- Holds the guide bush of a 25 mm push rod in an actuator's nose, and backs the rod's end stop.
- Datum: the carrier's front face, which also closes the groove of a rod seal.
- Nose: bore 33 mm, up to a shoulder 25.75 mm behind the datum. Behind that the room is 39 mm wide.
- Bush: 28 mm outside, 20 mm long, starting at the datum. Its bore must not be squeezed.
- End stop: a rubber ring, 37 x 31 mm, is glued to the rear face 27.75 mm behind the datum. A steel boss, 29.5 x 26 mm, lands inside it.
- Worst load: 13 kN forward from the stop, at homing.
- Aluminium nose, greased, warm in service. 400 a year.

Pressing the carrier in along its whole length would squeeze the bush, so fit and guidance are kept apart. Over the bush's 20 mm the outside is 32.96 mm and only slides in. Behind it the outside grows to 33.08 mm, and this short length holds the press fit.

A rim, 38 mm across and 2 mm thick, rests on the nose's shoulder and takes the stop's force. Sheared round 33.08 mm, it has 208 mm², so 13 kN gives 63 MPa. Behind the bush the bore narrows to 26 mm: this gives the bush a seat and puts solid metal under the landing boss.

6061 expands with the aluminium nose, so the press fit survives warming. Seat and bore are turned in one chucking, which keeps the rod in line with its seals.

The model, in CadQuery:

```python
"""Bush carrier."""

import cadquery as cq

STROKE = 150
OVERTRAVEL = 2  # at each end, between the rated stroke and the stop
EDGE = 0.5
SLIP = 0.04
TIGHT = 0.08
THREAD_PITCH = 1.25
NUT_AT = -14
SET_AT = NUT_AT + 135 * THREAD_PITCH  # the middle of the rollers with the rod drawn in
SCREW_END = 29
COLLAR_AT = SET_AT - SCREW_END
BUMPER_T = 3
STOP_T = 1.5
FRONT_STOP_AT = COLLAR_AT - STROKE - OVERTRAVEL
FRONT_BUMPER_AT = FRONT_STOP_AT - STOP_T - BUMPER_T
NOSE_AT = -76
SEAL_BORE_D = 33
NOSE_LIP_T = 1.5
ROD_SEAL_W = 5
U_CUP_ROOM = 6  # the groove length of a 25 x 33 x 5 U-cup, which leaves its lips free
U_CUP_AT = NOSE_AT + NOSE_LIP_T + 2 * ROD_SEAL_W
CARRIER_AT = U_CUP_AT + U_CUP_ROOM
CARRIER_L, CARRIER_RIM_T, CARRIER_RIM_D, BUSH_D, BUSH_L = FRONT_BUMPER_AT - CARRIER_AT, 2, 38, 28, 20
CARRIER_PILOT_R, CARRIER_PRESS_R = (SEAL_BORE_D - SLIP) / 2, (SEAL_BORE_D + TIGHT) / 2  # pressed only behind the bush, which keeps its bore
CARRIER_OUTSIDE = [(CARRIER_PILOT_R - EDGE, 0), (CARRIER_PILOT_R, 1.5), (CARRIER_PILOT_R, BUSH_L), (CARRIER_PRESS_R, BUSH_L + 1), (CARRIER_PRESS_R, CARRIER_L - CARRIER_RIM_T),
                   (CARRIER_RIM_D / 2, CARRIER_L - CARRIER_RIM_T), (CARRIER_RIM_D / 2, CARRIER_L)]
CARRIER_BORE = [(BUSH_D / 2 + EDGE, 0), (BUSH_D / 2, EDGE), (BUSH_D / 2, BUSH_L), (13, BUSH_L), (13, CARRIER_L)]


carrier = (
    cq.Workplane("XZ")
    .polyline(CARRIER_OUTSIDE + CARRIER_BORE[::-1])
    .close()
    .revolve(360, (0, 0, 0), (0, 1, 0))
)

result = carrier
```
